Please design the end cap for the undriven end of a ball-screw slide, 155 wide.

Measure x outward from the body's end face and z from the slide's mounting plane. The body has M6 threads at y = ±68.5, z = 13. The screw's axis is at z = 30. Its end bearing, 26 × 8, starts at x = 0, and the shaft with its circlip runs on to x = 11. The 349 mm screw warms up more than the body and must be free to grow. The screw, held true at its other end, decides where this cap sits.

A polyurethane buffer with a 6 mm M4 stud faces the carriage at z = 56 and may take 700 N. A cover lies on top at z = 62.5, held by M3 screws at x = 5, y = ±63.5, and folds down with its inner face at x = 12.5 and a 3 mm inside radius. 40 a year.

The screw locates this cap, so it gets no dowels. Its foot stops 0.5 above the mounting plane and the M6 holes are 6.6, which lets it settle on the bearing before the screws are tightened.

It is milled from 6061, 12 thick. The bearing seat is bored in one set-up with the face that lies on the body, to keep it square. The seat is 8.3 deep: the spare 0.3 mm covers a screw 0.3 / (349 × 11.5e-6) = 75 K warmer than the body. A 22 hole beyond clears shaft and circlip.

A buffer hit bends the cap outward. At the screw line that is 700 × 43 = 30 N m on a section of about 3,190 mm³, or 9 MPa. The middle is worse, since the cap is held only near its two ends: 350 × 68.5 = 24 N m on the 32 mm of height that the bearing seat and the buffer's thread leave, 32 × 12² / 6 = 768 mm³, or 31 MPa. 6061-T6 yields at about 240 MPa. The two M6 screws hold about 1,550 N each.

The outer top edge is bevelled 2.5 to clear the cover's bend. The screw heads are sunk.

The part in build123d (millimetres):

```python
"""Cross idle cap."""

from collections import namedtuple
from build123d import *

PITCH = {2: 0.4, 3: 0.5, 4: 0.7, 5: 0.8, 6: 1, 8: 1.25, 12: 1.5}
CLEAR = {2: 2.4, 3: 3.4, 4: 4.5, 5: 5.5, 6: 6.6, 8: 9}
SINK_D = {3: 6, 4: 8, 5: 10, 6: 11, 8: 15}
SINK = {m: m + 0.4 for m in SINK_D}
LEAD_IN = 0.5
Servo = namedtuple("Servo", "square length flange pilot circle screw shaft shaft_length corner leads")
SERVO_60 = Servo(60, 132, 7, 50, 70, 5, 14, 30, 12, (30, 104))  # 60 mm servo face: pilot 50, M5 on 70
Block = namedtuple("Block", "length steel holes")
LONG_BLOCK = Block(57, 40, (-13, 13))
Slide = namedtuple("Slide", "name length width riser carriage stroke block lead nut_length nut_at servo mounts dowels")
CROSS = Slide("Cross", 452, 155, 0, 150, 250, LONG_BLOCK, 10, 57, -22, SERVO_60, (76, 196, 376), (136, 316))
AXIS = 30
UNDER = 51
CAP_H = 62.5
IDLE_CAP_T = 12
CAP_CORNER = 2.5
CAP_SCREW_IN = 9
CAP_SCREW_Z = 13
COVER_T, COVER_GAP, COVER_SCREW_X, COVER_SCREW_IN = 3, 0.5, 5, 14
CARRIAGE_T = 10
IDLE_CAP_LIFT = 0.5
FLOATING_BEARING = (10, 26, 8)
UP = (0, 0, 1)
REAR = (1, 0, 0)
FRONT = (-1, 0, 0)
BELOW = (Align.CENTER, Align.CENTER, Align.MAX)
CUT = Mode.SUBTRACT


def both(size, middle=0):
    return middle - size, middle + size


def spots(way, xs=0, ys=0, zs=0):
    """A grid of places on a face that looks along way."""
    xs, ys, zs = (v if isinstance(v, (tuple, list)) else [v] for v in (xs, ys, zs))
    return [Location(Plane((x, y, z), z_dir=way)) for x in xs for y in ys for z in zs]


def slab(xs, ys, zs, mode=Mode.ADD):
    with Locations((min(xs), min(ys), min(zs))):
        Box(*(abs(b - a) for a, b in (xs, ys, zs)), align=Align.MIN, mode=mode)


def drilled(d, depth, places):
    with Locations(*places):
        Cylinder(d / 2, depth, align=BELOW, mode=CUT)


def tapped(m, depth, places):
    """A blind thread, with its core hole two pitches deeper."""
    drilled(m, depth, places)
    drilled(round(m - PITCH[m], 1), depth + 2 * PITCH[m], places)


def countersunk(d, mouth, places):
    with Locations(*places):
        Cone(d / 2, mouth / 2, (mouth - d) / 2, align=BELOW, mode=CUT)


def bored(d, depth, places):
    """An H7 seat with its lead-in."""
    drilled(d, depth, places)
    countersunk(d, d + 2 * LEAD_IN, places)


def counterbored(m, thickness, places, deeper=0):
    drilled(CLEAR[m], thickness, places)
    drilled(SINK_D[m], SINK[m] + deeper, places)


def end_cap(s, thickness, foot=0):
    """x = 0 lies on the body's end, and +x points away from it."""
    top = CAP_H + s.riser
    with BuildPart() as cap:
        slab((0, thickness), both(s.width / 2), (foot, top))
        chamfer(cap.edges().filter_by(Axis.X).group_by(Axis.Z)[-1], CAP_CORNER)
        counterbored(6, thickness, spots(REAR, thickness, both(s.width / 2 - CAP_SCREW_IN), CAP_SCREW_Z))
        tapped(4, 7.5, spots(FRONT, 0, 0, UNDER + s.riser + CARRIAGE_T / 2))
        tapped(3, 8, spots(UP, COVER_SCREW_X, both(s.width / 2 - COVER_SCREW_IN), top))
    return cap.part


s = CROSS

with BuildPart() as cap:
    add(end_cap(s, IDLE_CAP_T, IDLE_CAP_LIFT))
    with BuildSketch(Plane.XZ):  # room for the cover's bend
        with Locations((IDLE_CAP_T, CAP_H + s.riser)):
            RegularPolygon(COVER_T - COVER_GAP, 4)
    extrude(amount=s.width, both=True, mode=CUT)
    centre = spots(FRONT, 0, 0, AXIS + s.riser)
    bored(FLOATING_BEARING[1], FLOATING_BEARING[2] + 0.3, centre)  # the screw may grow by 0.3
    drilled(FLOATING_BEARING[1] - 4, IDLE_CAP_T, centre)

result = cap.part
```
